Two toothed belts in our robot's forearm are tightened by sliding their motors' mounting plates; I need the small part that pushes each plate. That makes 600 a year.

The datum is an M8 thread in a milled seat of Ø42, centred on the thread. The plate lies on the same level, is 10 mm thick, and has a straight edge 16 mm from the thread's axis at mid-travel. Its slots let it move 3.5 mm either way. Tightening means pushing it away from the thread, against about 1 kN of belt pull.

The fitter reaches in from one side through the open cover, with one hand on a wrench and the other on the screws. Once the belt is right, the plate's own bolts are tightened. It stays dry under the cover. The part should cost next to nothing.

The plate needs 7 mm of fine travel in a Ø42 seat, with one hand on the tool. An eccentric disc on the M8 screw does this in one piece; a jack screw would need a bracket and a lock nut.

The disc is Ø32 and its hole lies 4 mm off its middle. Its edge therefore stands between 12 and 20 mm from the screw, which covers the plate's 12.5 to 19.5. At its furthest it sweeps Ø40, inside the seat. Against 1 kN the wrench needs at most 1 kN x 4 mm = 4 N m, plus friction.

For that the disc has a 6.5 mm square hole, which takes a common 1/4 inch drive. It lies 11.5 mm from the screw, clear of the Ø13 head, with 4 mm of metal round it. That head stands 8 mm above the disc, and its edge is only 5 mm from the square's middle, so a ratchet put straight in would strike it: the fitter needs a slim extension bar. The pivot hole is Ø8.4, close on the screw, so that the disc does not shift when it is clamped.

It is 6 mm S235, laser-cut with all its holes at once, then zinc-coated.

The part in build123d (millimetres):

```python
"""Tensioner."""

from build123d import *

THICK_SHEET = 6
TENSIONER = (32, 4, 6.5)
CLEARANCE = {3: 3.4, 4: 4.5, 5: 5.5, 6: 6.6, 8: 9, 10: 11, 12: 13.5, 16: 17.5}
CUT = Mode.SUBTRACT


def oblong(w, h, radius=0, at=(0, 0), turn=0):
    with BuildSketch(mode=Mode.PRIVATE) as sketch:
        with Locations(Location(at, turn)):
            if 2 * radius >= min(w, h):
                Circle(w / 2) if w == h else SlotOverall(max(w, h), min(w, h), rotation=90 * (h > w))
            else:
                RectangleRounded(w, h, radius) if radius else Rectangle(w, h)
    return sketch.sketch


def machine(seats=(), holes=()):
    for seat in seats:
        add(seat.room(), mode=CUT)
    if holes:
        add([room for h in holes for room in h.rooms()], mode=CUT)


def flat(edge, thick, holes, cutouts=(), taps=()):
    """A laser-cut plate on z = 0; holes: (x, y, d)."""
    with BuildPart() as plate:
        with BuildSketch():
            add(edge)
            for cutout in cutouts:
                add(cutout, mode=CUT)
            for x, y, d in holes:
                with Locations((x, y)):
                    Circle(d / 2, mode=CUT)
        extrude(amount=thick)
        machine(holes=taps)
    return plate.part


d, throw, square = TENSIONER

result = flat(oblong(d, d, d / 2, (0, -throw)), THICK_SHEET, [(0, 0, CLEARANCE[8] - 0.6)], [oblong(square, square, 0.6, (0, -throw - 7.5))])
```
